This is the right-hand side beam of a spraying drone's welded frame. Measure along its axis, forward from the rotor centre. A 40 mm square arm socket crosses each end: at +262, pointing 35° ahead of abeam, and at -344, pointing 28° behind. Cross members meet the inner face at +135, -107 and -255, and legs the underside at +143 and -213. The tank rests on top.

Cable grommets need 25 mm holes inboard at +197 and -290. Outside, a power socket takes four M3 screws at -160 ±28, ±11 high; covers take M3 at +168 and -290, a hose clip M4 at -20, and two spare M3 screws sit at -107, ±12 high. Underneath, trays take M4 at +186 and -282, and a bracket M3 at -248, 9 mm either side of the axis. Each rotor lifts 220 N, 490 mm outboard and up to 605 mm fore or aft. It gets wet; we need 500 a year.

Twist decides the section: 220 N x 490 mm = 108 N m. An open channel would be far too soft, so I use closed 40 x 40 x 2 mm box tube in 6061-T6. Its shear stress is 108,000 / (2 x 38² x 2) = 19 MPa. Bending is at most 220 N x 605 mm = 133 N m, near the middle, or 36 MPa. Both are low enough for welded metal.

The 40 mm depth also matches the sockets, so the ends need only plain mitres of 35° and 28°. The tube is sawn to 584 mm on its longer face and drilled in a jig.

The wall is too thin to tap, so the screw holes are sized for blind rivet nuts: 5 mm for M3 and 6 mm for M4. The two 25 mm cable holes are in the inner wall at mid-height, where vertical bending is least. They do weaken the tube in twist, so each needs a plate welded round it. One 4.5 mm hole underneath lets water out.

The model, in build123d:

```python
"""Right rail."""

import math
from build123d import *

MOTOR_X, MOTOR_Y = 640, 605
FRONT_ANGLE, REAR_ANGLE = 35, 28  # of the arms, from abeam
CLEAR = {3: 3.4, 4: 4.5, 5: 5.5, 6: 6.6}  # ISO 273 clearance holes
RIVET_NUTS = {3: (5, 8, 0.8, 8.2, 3.7), 4: (6, 9, 0.8, 10, 4.5)}
RAIL, RAIL_WALL, RAIL_X = 40, 2, 150
MID_MEMBER_Y = -107
CABLE_HOLE = 25
CABLE_HOLE_Y = (197, -290)
RAIL_SCREW_Z = 12
COVER_SCREW_Y, TRAY_SCREW_Y, HOSE_CLIP_Y = (168, -290), (186, -282), -20
DRAIN_Y = 40  # weep hole under each rail
MAIN_Y = -160
MAIN_SCREWS = [(y, z) for y in (-28, 28) for z in (-11, 11)]
BRACKET_SCREWS = [(141, -248), (159, -248)]
X, Y, Z = Vector(1, 0, 0), Vector(0, 1, 0), Vector(0, 0, 1)


def cos(degrees):
    return math.cos(math.radians(degrees))


def tan(degrees):
    return math.tan(math.radians(degrees))


def rod(start, way, d, length, end_d=None):
    """A cylinder or cone from a point."""
    base = Plane(Vector(start), z_dir=Vector(way))
    return Solid.make_cone(d / 2, end_d / 2, length, base) if end_d else Solid.make_cylinder(d / 2, length, base)


def hole(at, along, d, depth):
    return {"at": tuple(at), "along": tuple(along), "d": d, "depth": depth}


def drills(holes):
    """What a list of holes takes away."""
    return [rod(Vector(h["at"]) - Vector(h["along"]) * 0.5, h["along"], h["d"], h["depth"] + 0.5) for h in holes]


def arm_line(front, x):
    """The y of a right arm's axis at x."""
    return MOTOR_Y - (MOTOR_X - x) * tan(FRONT_ANGLE) if front else (MOTOR_X - x) * tan(REAR_ANGLE) - MOTOR_Y


RAIL_ENDS = (arm_line(False, RAIL_X) + RAIL / 2 / cos(REAR_ANGLE), arm_line(True, RAIL_X) - RAIL / 2 / cos(FRONT_ANGLE))


def box_tube(start, end, width, holes, mitres=(0, 0)):
    """A frame tube along x, mitred in plan."""
    with BuildPart() as tube:
        with BuildSketch():
            Polygon(*[(x + tan(m) * y, y) for x, m, y in ((start, mitres[0], -width / 2), (end, mitres[1], -width / 2), (end, mitres[1], width / 2), (start, mitres[0], width / 2))], align=None)
        extrude(amount=RAIL / 2, both=True)
        with Locations(((start + end) / 2, 0)):
            Box(end - start + 2 * RAIL, width - 2 * RAIL_WALL, RAIL - 2 * RAIL_WALL, mode=Mode.SUBTRACT)
        add(drills(holes), mode=Mode.SUBTRACT)
    return tube.part


def nut_seat(at, along, d):
    """The hole for a rivet nut in a frame tube's wall."""
    return hole(at, along, RIVET_NUTS[d][0], RAIL_WALL + 2)


def rail_holes(side):
    """A rail lies along x; its y points to the machine's left."""
    out, wall = Y * -side, RAIL_WALL + 2
    screws = [(HOSE_CLIP_Y, 0, 4)] + [(y, 0, 3) for y in COVER_SCREW_Y] + [(MID_MEMBER_Y, s * RAIL_SCREW_Z, 3) for s in (-1, 1)] + [(MAIN_Y + y, z, 3) for y, z in MAIN_SCREWS if side > 0]
    return [*[hole(X * y - out * (RAIL / 2), out, CABLE_HOLE, wall) for y in CABLE_HOLE_Y],
            *[nut_seat(Vector(y, 0, z) + out * (RAIL / 2), -out, d) for y, z, d in screws],
            *[nut_seat((y, 0, -RAIL / 2), Z, 4) for y in TRAY_SCREW_Y], *[nut_seat((y, RAIL_X - x, -RAIL / 2), Z, 3) for x, y in BRACKET_SCREWS if side > 0],
            hole((DRAIN_Y, 0, -RAIL / 2), Z, CLEAR[4], wall)]


def rail_mitres(side):
    return REAR_ANGLE * side, -FRONT_ANGLE * side


result = box_tube(*RAIL_ENDS, RAIL, rail_holes(1), rail_mitres(1))
```
